- This is the lower column of a desk toy: it joins the foot to a thinner post.
- Heights are from the desk, on the column's axis.
- Foot's socket: 12.3 mm square, from 2 to 34 mm, with crush pads 11.92 mm apart at 20 and 32 mm. At front and rear it widens to 13.5 mm up to 5.25 mm, with a slot below for a release blade.
- Post: 8 mm square, its end at 35 mm, to be held up to 68 mm. It has two springy legs 16 mm long, at front and rear, with barbs 0.6 mm proud that catch 3 mm above its end. They must be releasable.
- Above 62 mm, crank arms turn 7.5 mm to each side of the axis and wobble by under 1 mm.
- Side load: 1 N at up to 197 mm.
- Pushed together by hand; 200 a year.

The side load gives 163 N mm at the foot's rim. The weakest section lies just above, where the sleeve is hollow for the post and cut through for its barbs. It sees only about 1.2 MPa, so fit and springs decide the shape, not strength. Twelve millimetres also leaves 1.5 mm to the crank arms on each side.

It is PLA filament, printed lying on its side. The layers then run along the column, and the two snap legs at its foot bend within them. Each leg is 1.4 mm thick and 16 mm long. Its barb is pushed in about 0.64 mm over the foot's pads, a strain near 0.8%.

The upper socket is 8.3 mm square and leaves walls of 1.85 mm. Two rings of pads, at 53 and 66 mm, crush against the post. Because the part lies down to print, the pads under the socket's roof run from wall to wall as bridges. Openings 4 mm wide at front and rear, just above the foot, reach the post's barbs with a blade.

The part in CadQuery (millimetres):

```python
"""Sleeve."""

import cadquery as cq

SLIP = 0.15
PRESS = 0.04  # interference, on the crush pads only; a catch backs up each press fit
PAD_SIDE, PAD_HIGH, PAD_RAMP = 0.4, 0.3, 1.3  # every socket has play, and small pads that crush take it up
CATCH_PLAY = 0.25  # behind a barb that has snapped in
LEAD_IN = 0.4
EDGE = 0.3
SLEEVE_SIDE = 12
SLEEVE_BOTTOM, SLEEVE_TOP = 2, 68
POST_SIDE = 8
POST_BOTTOM = SLEEVE_TOP - 33
LEG_LONG, LEG_THICK, LEG_BARB, LEG_CATCH = 16, 1.4, 0.6, 3  # snap legs of post and sleeve
RELEASE_WIDE, RELEASE_REACH = 4, 3  # openings through which a blade presses the legs in
PAD_IN = 2  # from the ends of a fit to its pads
BARB_LAND = 0.7


def crush_pad(at, toward, into, wide=PAD_SIDE):
    """A pad. Its ramp points toward the mate as that comes in, and its crest stands into the mate's face at that point."""
    half, root = PAD_SIDE / 2, PRESS - PAD_HIGH
    plane = cq.Plane(at, toward, cq.Vector(toward).cross(cq.Vector(into)))
    return (
        cq.Workplane(plane)
        .polyline([(-half - PAD_HIGH, root), (half + PAD_RAMP, root), (half, PRESS), (-half, PRESS)])
        .close()
        .extrude(wide / 2, both=True)
    )


def legged_bar(side, bottom, top):
    """A square bar. It ends below in two legs with a barb each."""
    half, fork = side / 2, bottom + LEG_LONG
    return (
        cq.Workplane("YZ")
        .moveTo(0, top)
        .lineTo(0, fork)
        .lineTo(half - 2 * LEG_THICK, fork)
        .tangentArcPoint((half - LEG_THICK, fork - LEG_THICK), relative=False)
        .lineTo(half - LEG_THICK, bottom)
        .lineTo(half - LEAD_IN, bottom)
        .lineTo(half + LEG_BARB, bottom + LEG_CATCH - BARB_LAND)
        .lineTo(half + LEG_BARB, bottom + LEG_CATCH)
        .lineTo(half, bottom + LEG_CATCH)
        .lineTo(half, top)
        .close()
        .extrude(side / 2, both=True)
        .mirror("XZ", union=True)
    )


def square_socket(side, bottom, top, release_from, roof_pad=PAD_SIDE):
    """The pocket for such a bar: a lead-in, two rings of pads that grip it above its legs, and a recess and a release opening for each barb."""
    wall, ledge = side / 2 + SLIP, bottom + LEG_CATCH + CATCH_PLAY
    section = [
        (-wall, bottom),
        (wall, bottom),
        (wall, top - EDGE),
        (wall + EDGE, top),
        (-wall - EDGE, top),
        (-wall, top - EDGE),
    ]
    pocket = (
        cq.Workplane("XZ").polyline(section).close().extrude(side, both=True)
        .intersect(cq.Workplane("YZ").polyline(section).close().extrude(side, both=True))
    )
    for level in (bottom + LEG_LONG + PAD_IN, top - PAD_IN):
        for x, y, wide in ((1, 0, roof_pad), (0, 1, PAD_SIDE), (-1, 0, PAD_SIDE), (0, -1, PAD_SIDE)):
            pocket = pocket.cut(crush_pad((x * side / 2, y * side / 2, level), (0, 0, 1), (-x, -y, 0), wide))
    recess = cq.Workplane("XY", origin=(0, 0, bottom)).rect(2 * wall, 2 * (wall + LEG_BARB)).extrude(ledge - bottom)
    release = (
        cq.Workplane("XY", origin=(0, 0, release_from))
        .rect(RELEASE_WIDE, side + 2 * RELEASE_REACH)
        .extrude(ledge - release_from)
    )
    return pocket.union(recess).union(release)


# The edges around the top, and the long upright ones below them.
sleeve = legged_bar(SLEEVE_SIDE, SLEEVE_BOTTOM, SLEEVE_TOP).edges(">Z or >>Z[-2]").chamfer(EDGE)
# It is printed lying, so the pads under the socket's roof bridge from wall to wall.
sleeve = sleeve.cut(square_socket(POST_SIDE, POST_BOTTOM, SLEEVE_TOP, release_from=POST_BOTTOM, roof_pad=SLEEVE_SIDE))

result = sleeve
```
